- Clamps a plastic propeller on a thruster's shaft, with about 500 N at 0.3 N m. The shaft reverses often.
- Datum: the propeller's front face, with distances measured forward.
- Shaft: M3 thread from 2 to 11 mm.
- The propeller has a 6.15 mm hole in its face.
- A fixed ring surrounds the nut from 1 to 6.8 mm. Its bore is 9.7 mm at the narrowest.
- A fixed dome closes the space 17 mm ahead.
- An ordinary spanner or socket must fit with the ring removed.
- Spins at 9,150 rpm in sea water. 4,000 a year.

The fixed ring decides the shape. A full 8 mm hexagon measures 9.2 mm over its corners and would leave only about 0.2 mm. I turn the corners down to 8.7 mm, which leaves 0.5 mm, and an 8 mm tool still grips the flats.

The hexagon is 3 mm long, at the foot. Ahead of it the nut slims to a 7.4 mm tip, so a deep socket passes over.

The foot bears on about 25 mm² of plastic round the hole: 500 / 25 = 20 MPa. The thread is 7 mm long, and the last 4 mm toward the propeller are bored to 3.4 mm to clear the end of the shaft's thread. Face and thread are cut in one chucking, so the nut seats square. Stainless 316 resists the sea, and threadlocker holds it against reversals.

CAD program (FreeCAD, mm):

```python
"""Propeller nut."""

import math

import FreeCAD as App
import Part
from FreeCAD import Vector

SCREW_D = 3
NUT_LENGTH, NUT_TIP_D, NUT_CONE_D = 11, 7.4, 7.9
NUT_FLATS, NUT_CORNERS_D, NUT_HEX_LENGTH = 8, 8.7, 3  # an 8 mm deep socket or spanner passes over the cone
NUT_RELIEF_D, NUT_RELIEF_DEPTH = 3.4, 4


def turned(*points):
    """A solid of revolution about Z through (radius, z) corners."""
    corners = [Vector(r, 0, z) for r, z in points]
    profile = Part.Face(Part.makePolygon(corners + corners[:1]))
    return profile.revolve(Vector(0, 0, 0), Vector(0, 0, 1), 360)


def make_propeller_nut():
    """Slim nut that runs inside the duct's ring; its tip is on z = 0. It clamps the propeller at 0.3 N m, and a plastic-safe threadlocker keeps it."""
    thread_end, hexagon = NUT_LENGTH - NUT_RELIEF_DEPTH, NUT_LENGTH - NUT_HEX_LENGTH
    nut = turned((SCREW_D / 2, 0), (NUT_TIP_D / 2, 0), (NUT_CONE_D / 2, hexagon - 1), (NUT_CORNERS_D / 2, hexagon), (NUT_CORNERS_D / 2, NUT_LENGTH),
                 (NUT_RELIEF_D / 2, NUT_LENGTH), (NUT_RELIEF_D / 2, thread_end + 0.12), (SCREW_D / 2, thread_end))
    radius = NUT_FLATS / 2 / math.cos(math.pi / 6)
    corners = [Vector(radius * math.cos(i * math.pi / 3), radius * math.sin(i * math.pi / 3), 0) for i in range(6)]
    prism = Part.Face(Part.makePolygon(corners + corners[:1])).extrude(Vector(0, 0, NUT_LENGTH))
    return nut.common(prism).removeSplitter()


result = make_propeller_nut()
Part.show(result)
```
